On top of a counter bell's gong sits a visible, ornamental nut with three jobs: it clamps the gong, guides the push rod and stops the button. Heights are from the gong's flat crown, which is 12 mm across with a 6.2 mm hole. A hollow M6 × 0.75 stud stands 5.7 mm above the crown, threaded from below its surface. Through it, on the axis, runs a 2 mm rod that slides 6 mm dry and must move freely under a return force of only about 0.02 N. The button's flat underside, 8.4 mm across, must land at 15.5 mm. A slap brings 50 N down, up to 6.2 mm off the axis. The nut is handled and repolished indoors; 3,000 are needed a year.

All three jobs share one axis, so this is a turned piece: free-cutting brass C360 from bar, with bore and thread cut in one chucking to keep them in line.

The thread is 7.9 mm deep in a hole drilled to 9.1 mm. The stud fills only 5.7 mm, so the foot tightens on the gong before the thread ends. That foot's face is 11.4 mm across and stays on the crown's flat.

Above the drill's point, a 2.2 mm bore about 5.3 mm long guides the rod with 0.2 mm of play, loose enough to run dry. A small countersink breaks its mouth.

The top is 9.1 mm across and takes the full width of the button's landing face. The vase shape follows the inside: a full belly round the thread, and a waist near 11 mm, where only the narrow bore is left.

The model, in CadQuery:

```python
"""Guide nut."""

from math import radians, tan
import cadquery as cq

DRILL_POINT = tan(radians(31))  # height of a 118 degree point for each mm of radius
TOP_THREAD = 6
TOP_PITCH = 0.75
GUIDE_H = 15.5
GUIDE_BORE, GUIDE_MOUTH, GUIDE_TAP, GUIDE_DRILL = 2.2, 2.6, 7.9, 9.1

core = (TOP_THREAD - TOP_PITCH) / 2

guide = (
    cq.Workplane("XZ")
    # The outline of a tapped hole from the drill's point down to its mouth.
    .moveTo(0, GUIDE_DRILL + core * DRILL_POINT)
    .lineTo(core, GUIDE_DRILL)
    .lineTo(core, GUIDE_TAP)
    .lineTo(TOP_THREAD / 2, GUIDE_TAP)
    .lineTo(TOP_THREAD / 2, 0)
    # outside
    .lineTo(5.7, 0)
    .lineTo(5.9, 0.2)
    .lineTo(5.9, 1.5)
    .lineTo(5.35, 2.1)
    .radiusArc((4.1, 9.4), -9.5)
    .tangentArcPoint((4, 12.2), relative=False)
    .tangentArcPoint((4.75, GUIDE_H - 0.2), relative=False)
    .lineTo(4.55, GUIDE_H)
    .lineTo(0, GUIDE_H)
    .close()
    .revolve(360, (0, 0, 0), (0, 1, 0))
    .faces(">Z")
    .workplane(origin=(0, 0, GUIDE_H))
    .cskHole(GUIDE_BORE, GUIDE_MOUTH, 90)
)

result = guide
```
